Runs on a rail and carries a tool or a cross beam: 125 N down, 165 N along. 600 a year.

Datum: carriage middle, rail centreline, rail underside (heights "h").
- Rail: 45 wide, h48; 6 mm rods at ±17, h43.5. Belt: 20 wide, back at h41.1.
- Four rollers, 17 × 8, hubs 9.75, M5 axles at ±27.5. One side's axles sit in 12.96 mm bushes, 8.2 high, 0.6 eccentric.
- Two belt clamps, 23.5 wide, reach 45 mm each way, to h55.8. Their 16 mm tails rest at h48.5. M4 tension screws, h50.
- Cover strip: 36.6 × 2.5, M3 on 75 × 29.
- Tool face: h59; M5 on 92 × 77 and 30 × 56.
- Ends: oiled felts, 8 thick, ±18.5 to 31, h34 to 47.5; plates on M4 at ±21.5 and ±33, h52.
- Sides: sensor flag, M3 at h33.5 and h41.

Rollers, belt clamps and tool threads all have to share one stiff body. At 600 a year I mill it from 6061 plate, 110 × 89 × 29 mm, and pay for no casting tool.

The section is an arch over the rail, with 1.5 mm beside it. Two bays, 84 mm long, are cut from below for the rollers, which stand 62 mm apart lengthwise. Above them 9.75 mm of metal remains for the axle threads and the bush seats. The seats are 8.5 mm deep, so the bushes stay below the tool face.

Two windows, 41 × 23.7 mm, let the belt clamps in from above. The bridge left between them carries the clamps' tails. The strip's seat is 3 mm deep, so a tool bears on the carriage alone.

The 92 × 77 threads lie in the solid ends, beyond the bays. Felt pockets are 7.2 mm deep, so the end plates squeeze the felt by 0.8 mm. M3 holes in the sides let oil reach it.

The model, in build123d:

```python
"""Carriage."""

from build123d import *

PITCH = {3: 0.5, 4: 0.7, 5: 0.8}
DRILL_POINT = 0.3               # of the diameter, at 118 degrees
LEAD_IN = 0.5
ROD_Y = 17
ROD_Z = 43.5
CARRIAGE_L, CARRIAGE_W, CARRIAGE_Z = 110, 89, (30, 59)      # the tool face stands 2.5 above the drive motor beside the rail and 5 above the blocks at the rail's ends
END_SCREW_Y, END_SCREW_Z, END_THREAD = (21.5, 33), 52, 8
CORNER_HOLES, CORNER_THREAD = (92, 77), 9               # M5
INNER_HOLES = (30, 56)                                  # M5
FLAG_HOLE_Z = (33.5, 41)                                # M3
OIL_X, OIL_Z, OIL_THREAD = 50, 37.5, 7                  # M3
STRIP_W, STRIP_SEAT, STRIP_HOLES = 37, 3, (75, 29)
ROLLER_W = 8
ROLLER_HUB_W = 9.75
ROLLER_REACH = 10.5
ROLLER_X, ROLLER_Y = 31, ROD_Y + ROLLER_REACH
CEILING_Z = ROD_Z - ROLLER_W / 2 + ROLLER_HUB_W
ARCH_Y, ARCH_STEP_Y, ARCH_STEP_Z = 24, 18.5, 47.5
KEEL_W, KEEL_Z = 21, 42.5
BAY_L, BAY_Y, BAY_R = 84, 40, 6.5                       # a roller goes in from below, beside the rail
ECCENTRIC_D = 13
ECCENTRIC_THROW = 0.6
ECCENTRIC_SEAT = 8.5
ECCENTRIC_HOLE = 6.5
WIPER_SEAT = 7.2
WIPER_Y = 31
WIPER_Z = 34
WIPER_R = 2.5
WINDOW_X, WINDOW_W, WINDOW_R = (7, 48), 23.7, 3.5       # room for the belt clamps
BRIDGE_W, BRIDGE_Z = 16.6, 48.5
TENSION_Z = 50
SIDES = (-1, 1)
DOWN = (Align.CENTER, Align.CENTER, Align.MAX)
CUT = Mode.SUBTRACT


def grid(spans):
    return [(i * spans[0] / 2, j * spans[1] / 2) for i in SIDES for j in SIDES]


def facing(origin, way):
    """A place whose z points that way; its x lies along x, or along y if the way is x."""
    return Location(Plane(origin, x_dir=(0, 1, 0) if way[0] else (1, 0, 0), z_dir=way))


def bored(d, depth):
    Cylinder(d / 2, depth, align=DOWN, mode=CUT)


def drilled(d, depth):
    bored(d, depth)
    with Locations((0, 0, -depth)):
        Cone(0, d / 2, DRILL_POINT * d, align=DOWN, mode=CUT)


def drill_depth(size, thread):
    return thread + 3 * PITCH[size]


def tapped(size, thread):
    """A blind thread, with the core hole three pitches deeper."""
    bored(size, thread)
    drilled(size - PITCH[size], drill_depth(size, thread))


def lead_in(d, size=LEAD_IN):
    Cone(d / 2, d / 2 + size, size, align=DOWN, mode=CUT)


def both_halves(half):
    return half + [(-y, z) for y, z in reversed(half)]


FIXED_ROLLERS = [(s * ROLLER_X, ROLLER_Y) for s in SIDES]
ECCENTRICS = [(s * (ROLLER_X + ECCENTRIC_THROW), -ROLLER_Y) for s in SIDES]
END_SCREWS = [(s * y, END_SCREW_Z) for s in SIDES for y in END_SCREW_Y]

bottom, top = CARRIAGE_Z
with BuildPart() as carriage:
    with BuildSketch(Plane.YZ):
        Polygon(*both_halves([
            (KEEL_W / 2, KEEL_Z), (KEEL_W / 2, CEILING_Z), (ARCH_STEP_Y, CEILING_Z), (ARCH_STEP_Y, ARCH_STEP_Z), (ARCH_Y, ARCH_STEP_Z),
            (ARCH_Y, bottom), (CARRIAGE_W / 2, bottom), (CARRIAGE_W / 2, top - LEAD_IN), (CARRIAGE_W / 2 - LEAD_IN, top),
            (STRIP_W / 2, top), (STRIP_W / 2, top - STRIP_SEAT)]), align=None)
    extrude(amount=CARRIAGE_L / 2, both=True)
    # Roller bays
    with BuildSketch(Plane.XY.offset(bottom)), Locations([(0, s * (BAY_Y + KEEL_W / 2) / 2) for s in SIDES]):
        RectangleRounded(BAY_L, BAY_Y - KEEL_W / 2, BAY_R)
    extrude(amount=CEILING_Z - bottom, mode=CUT)
    # Windows for the belt clamps, and the bridge that their tails lie on
    with BuildSketch(Plane.XY.offset(top)), Locations([(s * sum(WINDOW_X) / 2, 0) for s in SIDES]):
        RectangleRounded(WINDOW_X[1] - WINDOW_X[0], WINDOW_W, WINDOW_R)
    extrude(amount=bottom - top, mode=CUT)
    with BuildSketch(Plane.XY.offset(top)):
        Rectangle(2 * (WINDOW_X[0] + WINDOW_R), BRIDGE_W)
    extrude(amount=BRIDGE_Z - top, mode=CUT)
    with Locations((0, 0, top)):
        with GridLocations(*CORNER_HOLES, 2, 2):
            tapped(5, CORNER_THREAD)
        with Locations(grid(INNER_HOLES) + FIXED_ROLLERS):
            bored(5, top - CEILING_Z)
        with Locations(ECCENTRICS):
            bored(ECCENTRIC_D, ECCENTRIC_SEAT)
            bored(ECCENTRIC_HOLE, top - CEILING_Z)
            lead_in(ECCENTRIC_D, 0.3)
        with GridLocations(*STRIP_HOLES, 2, 2):
            bored(3, top - CEILING_Z)
    for end in SIDES:
        with BuildSketch(Plane.YZ.offset(end * CARRIAGE_L / 2)), Locations([(s * (WIPER_Y + ARCH_STEP_Y) / 2, (WIPER_Z + ARCH_STEP_Z) / 2) for s in SIDES]):
            RectangleRounded(WIPER_Y - ARCH_STEP_Y, ARCH_STEP_Z - WIPER_Z, WIPER_R)
        extrude(amount=-end * WIPER_SEAT, mode=CUT)
        with Locations([facing((end * CARRIAGE_L / 2, y, z), (end, 0, 0)) for y, z in END_SCREWS]):
            tapped(4, END_THREAD)
        with Locations(facing((end * CARRIAGE_L / 2, 0, TENSION_Z), (end, 0, 0))):
            bored(4, CARRIAGE_L / 2 - WINDOW_X[1])
    for side in SIDES:
        with Locations([facing((0, side * CARRIAGE_W / 2, z), (0, side, 0)) for z in FLAG_HOLE_Z]):
            bored(3, CARRIAGE_W / 2 - BAY_Y)
        with Locations([facing((end * OIL_X, side * CARRIAGE_W / 2, OIL_Z), (0, side, 0)) for end in SIDES]):
            bored(3, OIL_THREAD)
            bored(3 - PITCH[3], CARRIAGE_W / 2 - ARCH_Y)

result = carriage.part
```
